Joint between a landing leg and its skid; two per quadcopter, so 12,000 a year.

Use the point where the two axes cross as datum, with z up the leg and y along the skid. The skid is a 10 mm tube that runs straight through. The leg is a 16 mm tube whose lower end stands 11.6 mm above the datum. Both are thin laminate with 1 mm walls, and neither may be drilled here.

Foam sleeves 19 mm across sit on the skid, starting 19.5 mm from the datum on either side, and rest on the ground. The ground is 9.5 mm from the skid's axis while the foam is unsqueezed, and the joint must stay clear of it. The leg leans 18 degrees. A hard landing pushes up on the skid with 45 N. Neither tube may slide or turn, and a user must be able to swap either one with a hexagon key.

Undrilled tubes must be held by grip alone, so one moulding of PA6-GF30 clamps both. A single 0.4 mm slit runs from the skid's bore up through the leg's seat, and three M2.5 screws draw it shut. Mould steel that thin would not survive, so the slit is sawn after moulding.

Two screws sit in lugs beside the leg, 12.4 mm from its axis, clear of the tube. The third crosses at z = 7.8 mm, between skid and leg, and closes the skid's seat. Their nuts lie in hexagon pockets, so one key is enough.

The leg sits about 15 mm deep on a floor that takes the landing push directly. The skid is held over 39 mm, which resists rocking. Two pockets under the leg keep the walls even.

The bar round the skid is 14 mm across, so it stands 2.5 mm off the ground while the foam is unsqueezed. The foam must give less than that under the 45 N of a hard landing, which is still to be measured.

The part in FreeCAD (millimetres):

```python
"""Tee. The skid runs along y, the leg stands along z, and +x is outboard. One slit through both seats; three screws draw it shut."""

import math
import FreeCAD as App
import Part
from FreeCAD import Vector

GEAR_HEIGHT = 215  # floor to the underside of the bottom plate
TUBE_D = 16
SMALL_TUBE_D = 10
M25_CLEAR = 2.7
DRAFT = 1
LEAD_IN = 0.4
HEAD_ROOM = 5.1  # round the head of a 2.5 screw
LEG_ANGLE = 18
FLANGE_T = 4
SOCKET_D = 20
LEG_TOP, LEG_L = 1.3, 199
FOAM_D = 19
LEG_RUN = (GEAR_HEIGHT - FLANGE_T - FOAM_D / 2) / math.cos(math.radians(LEG_ANGLE))
TEE_BAR_D, TEE_L, TEE_H, TEE_SLIT = 14, 39, 26.5, 0.4  # the slit is too fine for a mould's steel, and is sawn
TEE_ROWS = [(-2, 6.5, 9.2), (5, 8.3, 9.6), (12, 9.5, 9.9), (19, 9.8, 10)]  # z, and half the neck's width across and along the skid
TEE_BLEND, TEE_EDGE = 1.2, 0.6
TEE_FLOOR = round(LEG_RUN - LEG_TOP - LEG_L, 2)
TEE_LUG, TEE_LUG_R, TEE_LUG_W, TEE_LUG_NUT = (12.4, 21.2), 4, 8.6, 2.6
TEE_SCREW_Z, TEE_SEAT, TEE_NUT_SEAT, TEE_NUT_POCKET = 7.8, 7.2, 6.4, 5.2  # the pockets take ISO 4032 M2.5
TEE_CORES, TEE_CORE_Y, TEE_CORE_Z = (8, 3), 4.4, 6.5  # two pockets under the leg keep the walls even


def sides(x, y):
    return [(x, y), (x, -y)]


def drafted(length):
    return length * math.tan(math.radians(DRAFT))


def slot(half, r, z):
    a, b = Vector(-half, -r, z), Vector(half, -r, z)
    c, d = Vector(half, r, z), Vector(-half, r, z)
    return Part.Wire([
        Part.LineSegment(a, b).toShape(),
        Part.Arc(b, Vector(half + r, 0, z), c).toShape(),
        Part.LineSegment(c, d).toShape(),
        Part.Arc(d, Vector(-half - r, 0, z), a).toShape(),
    ])


def hexagon(x, y, z, flat, turn):
    r = flat / math.cos(math.radians(30))
    angles = [math.radians(turn + 60 * i) for i in range(6)]
    points = [Vector(x, y + r * math.cos(a), z + r * math.sin(a)) for a in angles]
    return Part.makePolygon(points + points[:1])


TEE_LUGS = [(s * TEE_LUG[0], TEE_LUG[1]) for s in (1, -1)]
slit = True

half_w = TEE_LUG_W / 2
end_r = TEE_LUG_R - drafted(half_w)
lugs = Part.makeLoft([
    slot(TEE_LUG[0], end_r, -half_w),
    slot(TEE_LUG[0], TEE_LUG_R, 0),
    slot(TEE_LUG[0], end_r, half_w),
], True, True)
# x of the slot along y, its y along z
lugs.Placement = App.Placement(Vector(0, 0, TEE_LUG[1]), App.Rotation(Vector(1, 1, 1), 120))
lugs = lugs.makeFillet(TEE_EDGE, [e for e in lugs.Edges if abs(e.CenterOfMass.x) > half_w - 0.01])

rows = []
for z, across, along in TEE_ROWS + [(TEE_H, *TEE_ROWS[-1][1:])]:
    ellipse = Part.Ellipse(Vector(0, along, z), Vector(-across, 0, z), Vector(0, 0, z))
    rows.append(Part.Wire([ellipse.toShape()]))
tee = Part.makeLoft(rows, True, False, False, 8)
tee = tee.makeFillet(TEE_EDGE, [e for e in tee.Edges if e.CenterOfMass.z > TEE_H - 0.01])

tee = tee.fuse(Part.makeCylinder(TEE_BAR_D / 2, TEE_L, Vector(0, TEE_L / 2, 0), Vector(0, -1, 0)))
# where the neck meets the bar
tee = tee.makeFillet(TEE_BLEND, [
    e for e in tee.Edges
    if -1 < e.CenterOfMass.z < TEE_BAR_D / 2 and abs(e.CenterOfMass.y) < TEE_L / 2 - 1
])

tee = tee.fuse(lugs)
# where the lugs meet the neck
tee = tee.makeFillet(TEE_EDGE, [
    e for e in tee.Edges
    if abs(e.CenterOfMass.z - TEE_LUG[1]) < TEE_LUG_R + 0.1
    and all(abs(v.Y) < TEE_LUG[0] - 1 for v in e.Vertexes)
])

# seats of leg and skid, each with a lead-in
tee = tee.cut(Part.makeCylinder(TUBE_D / 2, TEE_H - TEE_FLOOR, Vector(0, 0, TEE_FLOOR)))
tee = tee.cut(Part.makeCone(TUBE_D / 2, TUBE_D / 2 + LEAD_IN, LEAD_IN, Vector(0, 0, TEE_H - LEAD_IN)))
tee = tee.cut(Part.makeCylinder(SMALL_TUBE_D / 2, TEE_L, Vector(0, -TEE_L / 2, 0), Vector(0, 1, 0)))
for way in (1, -1):
    tee = tee.cut(Part.makeCone(SMALL_TUBE_D / 2 + LEAD_IN, SMALL_TUBE_D / 2, LEAD_IN,
                                Vector(0, way * TEE_L / 2, 0), Vector(0, -way, 0)))

core_half, core_r = (TEE_CORES[0] - TEE_CORES[1]) / 2, TEE_CORES[1] / 2
core = Part.makeLoft([
    slot(core_half, core_r, TEE_FLOOR),
    slot(core_half, core_r - drafted(TEE_FLOOR - TEE_CORE_Z), TEE_CORE_Z),
], True, True)
for x, y in sides(0, TEE_CORE_Y):
    tee = tee.cut(core.translated(Vector(x, y, 0)))

# the heads of the lug screws stand proud inboard, their nuts lie in hexagons outboard; the middle screw goes the other way
for y, z in TEE_LUGS + [(0, TEE_SCREW_Z)]:
    tee = tee.cut(Part.makeCylinder(M25_CLEAR / 2, 2 * SOCKET_D, Vector(-SOCKET_D, y, z), Vector(1, 0, 0)))
for spots, seat, turn in ((TEE_LUGS, TEE_LUG_NUT, 30), ([(0, TEE_SCREW_Z)], -TEE_NUT_SEAT, 0)):
    for y, z in spots:
        tee = tee.cut(Part.makeLoft([
            hexagon(seat, y, z, TEE_NUT_POCKET / 2, turn),
            hexagon(seat + math.copysign(5, seat), y, z, TEE_NUT_POCKET / 2 + drafted(5), turn),
        ], True, True))
tee = tee.cut(Part.makeCone(HEAD_ROOM / 2, HEAD_ROOM / 2 + drafted(5), 5,
                            Vector(TEE_SEAT, 0, TEE_SCREW_Z), Vector(1, 0, 0)))
if slit:
    tee = tee.cut(Part.makeBox(TEE_SLIT, 2 * TEE_L, 2 * TEE_H, Vector(-TEE_SLIT / 2, -TEE_L, 0)))

result = tee.removeSplitter()
Part.show(result)
```
